A drone's left silencer, a 38.1 mm stainless can of about 0.2 kg, hangs from the exhaust port by its front end and would shake loose without a second support. Seen from the crankshaft's axis the can runs parallel to it, 66 mm to the left and 74 mm below; the nearest firm metal is the generator's round housing, 66 mm in radius, with two M4 threads at 108° from the top, 17 and 26 mm behind the crankcase face. A cover starts at 36 mm and must stay free. The engine's strongest shaking comes at up to 283 Hz, and the hot can grows backward by about half a millimetre at this point, which the support has to allow. The need is 60 a year.

The support must be stiff across the can and soft along it. A thin web that stands square to the can does both: it is loaded in its own plane by shaking, and bends out of plane as the can grows.

It is one piece of 1.52 mm stainless 304, so it can be welded to the can and bears its heat. A 14 mm wide foot lies on the housing with two 4.5 mm holes. One right-angle bend leads to the web, whose rear face is at 34 mm, 2 mm ahead of the cover.

The can's centre is 86 mm out from the crank along the foot's direction and 50 mm to one side, so the web widens from the foot to about 28 mm and ends in an arc that hugs a quarter of the can. I estimate the first mode at 340 Hz when hot, to be confirmed by a tap test.

The model, in CadQuery:

```python
"""Left silencer stay. About the crank, with x through its screws. The web is stiff across the can, whose first mode it lifts to 340 Hz when hot, and gives as the can grows."""

import math
import cadquery as cq

CLEARANCE = {2.5: 2.9, 3: 3.4, 4: 4.5, 5: 5.5, 6: 6.6}  # ISO 273, medium


def polar(r, angle, across=0):
    a = math.radians(angle)
    return r * math.cos(a) - across * math.sin(a), r * math.sin(a) + across * math.cos(a)


CRANK_Z = 290
GENERATOR_CAN_D = 132
EXHAUST_X = 66
CAN_D = 38.1
CAN_Z = 216
STAY_ANGLE, STAY_T, STAY_W, STAY_Z, STAY_SCREW_Z = 108, 1.52, 14, (12.5, 34), (17, 26)  # each can is stayed to the generator's housing

(u, v), root, half = polar(CAN_Z - CRANK_Z, -STAY_ANGLE, EXHAUST_X), GENERATOR_CAN_D / 2 + 5, STAY_W / 2
rim, (bottom, top) = GENERATOR_CAN_D / 2, STAY_Z

# The bent sheet, with an inside radius of its thickness
stay = (
    cq.Workplane("XZ")
    .polyline([
        (rim + 14, top),
        (rim, top),
        (rim, bottom),
        (rim + STAY_T, bottom),
        (rim + STAY_T, top - STAY_T),
        (rim + 14, top - STAY_T),
    ])
    .close()
    .extrude(half, both=True)
    .edges("|Y and <X and >Z")
    .fillet(2 * STAY_T)
    .edges(cq.selectors.NearestToPointSelector((rim + STAY_T, 0, top - STAY_T)))
    .fillet(STAY_T)
)

# The web, cut out around the can
web = (
    cq.Workplane("XY", origin=(0, 0, top))
    .polyline([(root, -half), (root + 9, -half), (u + 13, v - 18), (u + 13, v), (root, v)])
    .close()
    .extrude(-STAY_T)
)
can = cq.Workplane("XY", origin=(u, v, top)).circle((CAN_D + 0.1) / 2).extrude(-STAY_T)

# Screw holes into the generator's housing
screws = (
    cq.Workplane("YZ", origin=(rim, 0, 0))
    .pushPoints([(0, z) for z in STAY_SCREW_Z])
    .circle(CLEARANCE[4] / 2)
    .extrude(STAY_T)
)

result = stay.union(web.cut(can)).cut(screws)
```
